Each lift motor on our spraying drone has an outer bell that turns with the propeller hub. This shaft carries the bell in two bearings.

Heights are from the lower bearing's underside. Bearings, 15 mm bore: 0 to 9 and 28 to 37, with a spacer between their inner rings. A 1 mm shim follows, then the bell's plate from 38 to 44, bored 14.98 mm. The propeller hub sits on the bell from 44 up, is screwed to it, and has a 24 mm bore that should be centred. Below the lower bearing there is room for a 20 mm cap and an M6 screw.

The propeller lifts the hub with up to 432 N at up to 2,700 rpm. The 24 N m of torque passes from bell to hub directly. Water and crop chemicals reach the ends. 1,600 a year.

The bearings' inner rings must not creep, so the 15 mm journal is ground to 15.005 mm, a k5 fit. It is turned from 420 stainless bar, which resists the wet.

A head on top, 23.94 mm across and 4 mm thick, does two jobs. It centres the hub in its 24 mm bore, and its underside lies on the bell. Thrust lifts the bell against the head, so the press fit doesn't have to hold the propeller.

The lower end stops 0.3 mm inside the bearing's face. The cap therefore bears on the inner ring and clamps the whole stack of rings, spacer, shim and bell up to the head. Its M6 screw goes into a blind thread 14 mm deep. At 432 N the thrust alone puts about 24 MPa on the screw's core, and 3 MPa on the shaft beside the thread. Tightening adds far more: 5 N m gives about 4.2 kN, or 230 MPa in the core and 28 MPa in the shaft. A stainless screw of class 70, which yields at 450 MPa, bears that. If the screw worked loose, only the light fit in the rings would hold the propeller, so it must be set in threadlocker. No torque passes through, so there is no key or flat.

The model, in build123d:

```python
"""Motor shaft, head up. The lower bearing's underside lies at z = 42."""

from collections import namedtuple
from functools import cache
from math import radians, sin, tan
from build123d import *

Z = Vector(0, 0, 1)
G_EIGHTH, G_QUARTER = 9.73, 13.16  # pipe threads G1/8 and G1/4
PITCH = {3: 0.5, 4: 0.7, 5: 0.8, 6: 1, 8: 1.25, 10: 1.5, 12: 1.5, G_EIGHTH: 0.907, G_QUARTER: 1.337}  # M12 is the fine one
Bore = namedtuple("Bore", "at along d depth kind", defaults=["through"])  # kind: through, blind, tapped, blind tapped, reamed, blind reamed
BEARING_D = 15
BEARING_Z = (42, 70)
BELL_TOP = 86
PILOT_D = 24
JOURNAL_D = BEARING_D + 0.005
SHAFT_END = BEARING_Z[0] + 0.3
SHAFT_PROFILE = [(0, SHAFT_END), (BEARING_D / 2 - 0.5, SHAFT_END), (JOURNAL_D / 2, SHAFT_END + 0.8), (JOURNAL_D / 2, BELL_TOP), (PILOT_D / 2 - 0.03, BELL_TOP), (PILOT_D / 2 - 0.03, BELL_TOP + 3.5), (PILOT_D / 2 - 0.5, BELL_TOP + 4), (0, BELL_TOP + 4)]


def neighbours(points):
    return zip(points[-1:] + points[:-1], points, points[1:] + points[:1])


def area(points):
    return sum(b[0] * c[1] - c[0] * b[1] for _, b, c in neighbours(points)) / 2


def rounding(a, b, c):
    """The start, middle and end of the arc at the corner b, or the corner itself if it has no radius."""
    p, r = Vector(*b[:2]), b[2] if len(b) > 2 else 0
    u, v = (Vector(*a[:2]) - p).normalized(), (Vector(*c[:2]) - p).normalized()
    half = radians(u.get_angle(v)) / 2
    return (p + u * (r / tan(half)), p + (u + v).normalized() * (r / sin(half) - r), p + v * (r / tan(half))) if r > 0 else (p,)


def outline(points):
    """A face through the corners (x, y) or (x, y, radius)."""
    corners = [rounding(*three) for three in neighbours(list(points if area(points) > 0 else points[::-1]))]
    edges = []
    for _, here, after in neighbours(corners):
        edges += [Edge.make_three_point_arc(*here)] if len(here) == 3 else []
        edges += [Edge.make_line(here[-1], after[0])] if (here[-1] - after[0]).length > 1e-6 else []
    return Face(Wire(edges))


def turned(profile, at=(0, 0, 0), mode=Mode.ADD):
    """Revolves (radius, height) corners about an upright axis."""
    return revolve(Pos(at) * (Plane.XZ * outline(profile)), Axis(at, Z), mode=mode)


def drill(bores):
    """Holes from their mouths; a blind thread has its pilot three pitches deeper."""
    tools = []
    for b in bores:
        at, lead = Vector(b.at), 0 if "blind" in b.kind else 1
        tools.append(Solid.make_cylinder(b.d / 2, b.depth + 1 + lead, Plane(at - b.along, z_dir=b.along)))
        if b.kind == "blind tapped":
            tools[-1] += Solid.make_cylinder((b.d - PITCH[b.d]) / 2, b.depth + 3 * PITCH[b.d], Plane(at, z_dir=b.along))
    add(tools, mode=Mode.SUBTRACT)


SHAFT_BORE = Bore((0, 0, SHAFT_END), Z, 6, 14, "blind tapped")


@cache
def make_motor_shaft():
    with BuildPart() as part:
        turned(SHAFT_PROFILE)
        drill([SHAFT_BORE])
    return part.part


result = make_motor_shaft()
```
